After the coils are drawn into a motor's stator, the mouth of every slot must be closed so that no wire can reach the rotor or the steel tooth tips. The slot opens to the bore through a gap 2 mm wide. Just behind that gap it is 5.4 mm wide, and its sides spread by 11.25° each. A film liner 0.25 mm thick covers the sides and ends at the mouth; it is 66 mm long, 2 mm longer than the core at each end. The part goes in endwise past the wires, is varnished with them, and may reach 130 °C. With 16 slots in each of 3,000 motors, 48,000 are used a year.

A flat strip would close the gap but leave a path round its edges to the steel. I fold the strip into a channel instead. Its floor lies behind the tooth tips and bridges the 2 mm opening, and its legs reach about 3.5 mm down the sides, inside the liner. Any path from wire to steel then has to run through that lap.

Polyester film of 0.25 mm is stiff enough to push in endwise once folded, and suits 130 °C. The blank is a die-cut rectangle with two folds of 0.3 mm inside radius. The legs spread with the slot, so the wires press them against the liner. The length matches the liner at 66 mm, so the ends are covered as well.

The model, in FreeCAD:

```python
"""Slot wedge."""

import math
import FreeCAD as App
import Part
from FreeCAD import Vector

CORE_L = 62
SLOTS, SLOT_FROM, SLOT_CENTRE, SLOT_R, LINER_T, LINER_CUFF = 16, 22.2, 27.7, 3.7, 0.25, 2
SLOT_FLANK = (SLOT_CENTRE - SLOT_FROM) / math.cos(math.pi / SLOTS) - SLOT_R * math.tan(math.pi / SLOTS)
LINER_L, WEDGE_LAP, WEDGE_BEND = CORE_L + 2 * LINER_CUFF, 3.5, 0.3


def wedge_shape(inset):
    """The mouth of a slot, so far inside its wall, as deep as the legs of the wedge reach."""
    r, angle = SLOT_R - inset, math.pi / SLOTS
    rest = SLOT_FLANK - WEDGE_LAP
    tip_x = SLOT_CENTRE - r * math.sin(angle) - rest * math.cos(angle)
    half = r * math.cos(angle) - rest * math.sin(angle)
    x = SLOT_FROM + inset - LINER_T
    fold, bend = half - (tip_x - x) * math.tan(angle), WEDGE_BEND + 2 * LINER_T - inset

    points = [Vector(x, -fold, 0), Vector(tip_x, -half, 0), Vector(tip_x, half, 0), Vector(x, fold, 0)]
    face = Part.Face(Part.makePolygon(points + points[:1]))
    solid = face.extrude(Vector(0, 0, LINER_L))
    folds = [e for e in solid.Edges
             if abs(e.CenterOfMass.x - x) < 1e-3 and abs(e.CenterOfMass.z - LINER_L / 2) < 1e-3]
    return solid.makeFillet(bend, folds)


result = wedge_shape(LINER_T).cut(wedge_shape(2 * LINER_T))
Part.show(result)
```
